Three separate blades make up the propeller of an underwater vehicle; we need 24 a year.

The vehicle makes 6 knots at about 660 rpm. The stern slows the water that reaches the propeller by a fifth. Seen from astern it turns anticlockwise. Size each blade for 100 N of thrust and 4 N m of torque.

The hub has a round socket for each blade, 28 mm across, with its floor 28 mm from the shaft's axis and its mouth at about 60 mm. An M5 screw parallel to the shaft crosses the socket 40 mm out and 4 mm to the leading side, the way the blade turns, so that a blade cannot go in backwards. Keep the swept circle inside the hull's 465 mm. A damaged blade is changed on deck. Salt water, with the odd touch of a rope.

Pitch comes first. The water arrives at 0.8 x 3.09 = 2.47 m/s and the shaft makes 11 turns a second. A pitch of 290 mm advances 3.19 m/s, a slip of about 23 per cent. The same pitch holds at every radius.

The blade reaches about 200 mm from the axis, well inside the hull's outline. Its chord grows from 27 mm at the root to 101 mm at 142 mm, then narrows toward the tip. It is raked 31 degrees aft and the tip trails by 32 mm.

Thickness falls from 25 mm to 2.4 mm. With thrust and torque together, about 104 N acting near 137 mm, the stress at the 42 x 17 mm section is about 5 MPa. That is low for PA12.

So printed nylon will do, and it gives the twisted shape without a mould. The shank is 27.8 mm across for the 28 mm socket, and its 5.2 mm cross hole sits 4 mm off centre to match the screw.

The part in CadQuery (millimetres):

```python
"""Blade."""

import cadquery as cq
from math import atan, cos, hypot, pi, radians, sin, tan

PROP_PITCH = 290
PROP_HAND = -1
BLADE_RAKE = 31
BLADE_ROWS = [(68, 27, 25), (80, 42, 17), (99, 72, 11), (120, 94, 8.5), (142, 101, 7), (163, 92, 5.5), (179, 70, 4.5), (191, 40, 3.2), (196, 13, 2.4)]  # (radius, chord, thickness)
BLADE_SKEW = 32  # the tip trails the root
SHANK_D, SHANK_IN, SHANK_BOLT_R, SHANK_BOLT_ASIDE = 28, 28, 40, 4  # the screw is off centre, so that a blade fits one way only


def polar(r, angle):
    return r * cos(radians(angle)), r * sin(radians(angle))


def circle(r, angles):
    return [polar(r, a) for a in angles]


def every(count, first=0):
    return [first + k * 360 / count for k in range(count)]


def blade_helix(y, z):  # every circle round the shaft meets the same pitch
    """How far forward the raked helix lies; the blade stands along z, with x forward."""
    return -PROP_HAND * PROP_PITCH * atan(y / z) / (2 * pi) - (hypot(y, z) - BLADE_ROWS[0][0]) * tan(radians(BLADE_RAKE))


def blade_section(r, chord, thick):
    """An elliptic section whose middle line follows the helix."""
    lean = atan(PROP_PITCH / (2 * pi * r))
    skew = BLADE_SKEW * ((r - BLADE_ROWS[0][0]) / (BLADE_ROWS[-1][0] - BLADE_ROWS[0][0])) ** 2
    ellipse = [(-PROP_HAND * (chord / 2 * u - skew) * cos(lean), thick / 2 * v) for u, v in circle(1, every(24))]
    points = [cq.Vector(blade_helix(y, r) + off * cos(lean), y + PROP_HAND * off * sin(lean), r) for y, off in ellipse]
    return cq.Wire.assembleEdges([cq.Edge.makeSpline(points, periodic=True, parameters=list(range(len(points) + 1)))])


shank = (
    cq.Workplane("XY", origin=(0, 0, SHANK_IN))
    .circle(SHANK_D / 2 - 0.1)
    .extrude(BLADE_ROWS[0][0] - SHANK_IN)
)
bolt = (
    cq.Workplane("YZ", origin=(0, SHANK_BOLT_ASIDE, SHANK_BOLT_R))
    .circle(2.6)
    .extrude(SHANK_D, both=True)
)
blade = (
    cq.Workplane(obj=cq.Solid.makeLoft([blade_section(*row) for row in BLADE_ROWS]))
    .union(shank)
    .cut(bolt)
)

result = blade
```
